Two equal plates carry the load of a prosthetic middle finger from its toothed knuckle sector to its middle joint, one on each face of the sector. Together they bear 3 N m. Printed covers are glued round them; 200 plates a year.

Measure from the knuckle axis, y toward the back, z along the finger:
- 3 mm knuckle pivot at 0/0; 3 mm middle joint pin at y 2.5, z 31.5
- three 2 mm rollers that key the sector, 4.4 mm from the knuckle axis, at -55°, 5° and 65° from y toward z
- the sector is 5 mm wide and runs in a 6.6 mm fork
- a fixed 2 mm pin crosses the plates' plane; with the finger fully open it stands at y 3.5, z 11.0
- another 2 mm pin swings in front, and with the finger closed stands at y -3.8, z 21.7
- the worm's housing begins 8.4 mm behind the axis

The fork leaves 0.8 mm on each side of the sector. A 0.6 mm plate fits with 0.2 mm to spare, and at that thickness the material has to be hardened spring-steel strip. It is laser-cut, and the holes are reamed.

The two passing pins draw the outline. A notch of 3 mm radius in the back edge clears the fixed pin by about 0.65 mm when the finger is open. Higher up the front edge steps back from y -4.5 to -0.6 and clears the other pin by about 0.55 mm when it is closed.

The notch is the weakest place, with 6.3 mm of width left. Two plates there have a section modulus of 2 x 0.6 x 6.3²/6 = 7.9 mm³, so 3 N m bends them to about 380 MPa. Hardened strip bears well over 1,000.

The roller holes are reamed to 1.99 mm, a light press on the 2 mm rollers. A hole of 1.98 mm is too tight in hardened strip: 0.02 mm of interference presses with 210,000 x 0.02/(2 x 2) = 1,050 MPa and stresses the hole's edge to √3 x 1,050 = 1,820 MPa, where the strip can yield or crack. At 1.99 mm the stress is half that, about 910 MPa, and the plates still place the rollers without play. The eye round the joint pin has a radius of about 3 mm.

The part in FreeCAD (millimetres):

```python
"""Middle plate, drawn flat from the knuckle axis: x is the brief's y, y is the brief's z, and the thickness runs along z."""

import math
import FreeCAD as App
import Part
from FreeCAD import Vector

ROLLER_R = 4.4
ROLLER_ANGLES = (-55, 5, 65)
FINGERS = {  # knuckle, fan, turn toward the thumb, proximal length, distal length, bend of the distal segment
    "little": ((-35.3, -5, 109.1), -3, 4, 27.5, 47, 31),
    "ring": ((-13.1, -6, 114.7), 0, 0, 30, 53, 23.5),
    "middle": ((9.4, -6, 119.9), 0, 0, 31.5, 56, 23.5),
    "index": ((32.7, -6, 114.3), 5, 0, 30, 53, 23.5),
}
KNUCKLE_RANGE = {f: (-18, 72) if f == "little" else (-12, 78) for f in FINGERS}
ANCHOR = (5.7, 10)
MID_JOINT_Y = 2.5
PLATE_T, PLATE_FRONT, PLATE_EYE_R = 0.6, -4.5, 3.1  # two plates of hardened strip carry the proximal segment's load
PLATE_NOTCH, PLATE_NOTCH_R = 2.6, 3  # in front of the open finger's anchor pin
FINGER_PIVOT = (3, 4, 1.5)
PLATE_SEAT = 1.99  # reamed, a light press on the 2 mm rollers; a tighter one can crack the hardened strip


def polar(r, angle):
    return r * math.cos(math.radians(angle)), r * math.sin(math.radians(angle))


def turned(point, angle):
    c, s = polar(1, angle)
    return point[0] * c - point[1] * s, point[0] * s + point[1] * c


def outline(corners):
    """A face through corners (a, b, radius), each of them rounded."""
    points = [Vector(a, b, 0) for a, b, radius in corners]
    arcs = []
    for i, (a, b, radius) in enumerate(corners):
        corner = points[i]
        to_last = (points[i - 1] - corner).normalize()
        to_next = (points[(i + 1) % len(points)] - corner).normalize()
        half = to_last.getAngle(to_next) / 2
        inward = (to_last + to_next).normalize()
        setback = radius / math.tan(half)
        arcs.append((corner + to_last * setback,
                     corner + inward * (radius / math.sin(half) - radius),
                     corner + to_next * setback))
    edges = []
    for i, (start, middle, end) in enumerate(arcs):
        edges.append(Part.Arc(start, middle, end).toShape())
        edges.append(Part.LineSegment(end, arcs[(i + 1) % len(arcs)][0]).toShape())
    return Part.Face(Part.Wire(edges))


def hole(start, d, depth):
    return Part.makeCylinder(d / 2, depth, start)


ROLLERS = [polar(ROLLER_R, a) for a in ROLLER_ANGLES]


def plate_outline(finger):
    """From the sector to the mid joint, in front of the fixed pin (ANCHOR) and behind the swinging one."""
    length, (pin_y, pin_z) = FINGERS[finger][3], turned(ANCHOR, -KNUCKLE_RANGE[finger][0])
    front, back, top = MID_JOINT_Y - PLATE_EYE_R, MID_JOINT_Y + PLATE_EYE_R, length + PLATE_EYE_R
    return outline([(PLATE_FRONT, -3.6, 4), (3.8, -6.6, 3), (7, -0.5, 6), (5.6, 5.4, 5), (pin_y - PLATE_NOTCH, pin_z + 0.3, PLATE_NOTCH_R),
                    (back + 0.8, pin_z + 6.4, 4), (back, top, PLATE_EYE_R - 0.1), (front, top, PLATE_EYE_R - 0.1), (front, length - 8.4, 4),
                    (PLATE_FRONT, length - 13, 4)])


def plate_holes(finger):
    return [((0, 0), FINGER_PIVOT[0]), ((MID_JOINT_Y, FINGERS[finger][3]), FINGER_PIVOT[0]), *((spot, PLATE_SEAT) for spot in ROLLERS)]


finger = "middle"

plate = plate_outline(finger).extrude(Vector(0, 0, PLATE_T))
for (x, y), d in plate_holes(finger):
    plate = plate.cut(hole(Vector(x, y, 0), d, PLATE_T))

result = plate
Part.show(result)
```
